An air-opened, spring-closed gas valve has two pistons, one above the other, to gain force in a narrow housing. This is the lower one. Heights are from the bonnet's foot, with the valve shut.

1. It presses a button whose top is at 0.15, and rises 0.4 mm.
2. It slides in a 6 mm guide bore up to 9.8, a 21 mm cylinder with its floor at 10.5, and a fixed bulkhead from 15.5 to 19.9, whose bore is 6 mm from 16.2 to 19.2 and widens to 6.8 mm at both faces.
3. The upper piston's underside is at 20.3. It has a socket 6.2 mm wide and 1 mm deep, with a 2.5 mm air hole in the middle.
4. Air at up to 6 bar comes down that hole and must fill the spaces under both pistons. The space between this piston and the bulkhead is vented and must stay free of pressure.
5. It must not land on the cylinder floor as the valve seat wears.
6. The spring sends 195 N down through it.
7. 7,200 a year.

One turned piece does three jobs: stem, piston and air pipe. The stem is 5.88 mm in diameter and runs from the button at 0.15 to the upper piston's socket at 21.3. A 2.5 mm hole comes down from its top. Cross holes of 1.5 mm at 9.9 and 19.5 let air out under each piston.

The disc is 20.8 mm across and 3.4 mm thick. It starts at 10.9, so the seat can wear by 0.4 mm before the disc meets the floor.

Three O-ring grooves keep the air where it works: one on the disc, one on the stem in the guide, and one in the bulkhead. Each squeezes its ring by 12%, enough to seal with little friction.

The weakest section is the bulkhead groove, 4.24 mm outside and 2.5 inside. There 195 N / 9.2 mm² = 21 MPa, which 6061-T6 carries easily. Hard anodising protects the sliding faces.

The model, in CadQuery:

```python
"""Lower piston. Pilot air runs down its stem and comes out under each piston."""

from math import radians, tan
import cadquery as cq

POINT = tan(radians(31))  # a drill's point, per mm of radius
RING_H = 4
BUTTON_H = 4.15
STEM_D = 6
STEM_Z = BUTTON_H - RING_H
LOWER_D = 21
LOWER_FLOOR = 10.5
BULKHEAD_TOP = 19.9
DISC_T = 3.4
WEAR = 0.4
NEST = 1
STEM_PLAY = 0.12
DISC_PLAY = 0.2
LOWER_Z, PISTON_Z = LOWER_FLOOR + WEAR, BULKHEAD_TOP + WEAR
AIR_HOLE = 2.5
AIR_HOLE_END = 9.3
VENT_D = 1.5
FEED_ZS = (9.9, 19.5)
LOWER_RING = (18, 1.5, 2, 1.32)
SMALL_RING = (4.2, 1, 1.3, 0.88)
LOWER_RING_Z = LOWER_Z + DISC_T / 2
STEM_RING_ZS = (4, 17.1, 39.5)


def outline(*points):
    """Half section of a turned piece, from (diameter, z)."""
    return cq.Workplane("XZ").polyline([(d / 2, z) for d, z in points]).close()


def ring_seat(d, z, size):
    """Root and flanks of a groove that squeezes an O-ring by 12% in a bore of d."""
    return d - 2 * size[3], z - size[2] / 2, z + size[2] / 2


def ring_groove(d, z, size, play=STEM_PLAY):
    root, low, high = ring_seat(d, z, size)
    return [(d - play, low), (root, low), (root, high), (d - play, high)]


stem, disc, back, top = STEM_D - STEM_PLAY, LOWER_D - DISC_PLAY, LOWER_Z + DISC_T, PISTON_Z + NEST
piston = outline(
    (0, STEM_Z), (stem - 0.6, STEM_Z), (stem, STEM_Z + 0.3),
    *ring_groove(STEM_D, STEM_RING_ZS[0], SMALL_RING),
    (stem, LOWER_Z), (disc, LOWER_Z),
    *ring_groove(LOWER_D, LOWER_RING_Z, LOWER_RING, DISC_PLAY),
    (disc, back), (stem, back),
    *ring_groove(STEM_D, STEM_RING_ZS[1], SMALL_RING),
    (stem, top - 0.3), (stem - 0.6, top),
    (AIR_HOLE, top), (AIR_HOLE, AIR_HOLE_END), (0, AIR_HOLE_END - AIR_HOLE / 2 * POINT),
).revolve(360, (0, 0, 0), (0, 1, 0))

for z in FEED_ZS:
    feed = cq.Workplane("XZ", origin=(0, STEM_D, z)).circle(VENT_D / 2).extrude(STEM_D)
    piston = piston.cut(feed)

result = piston
```
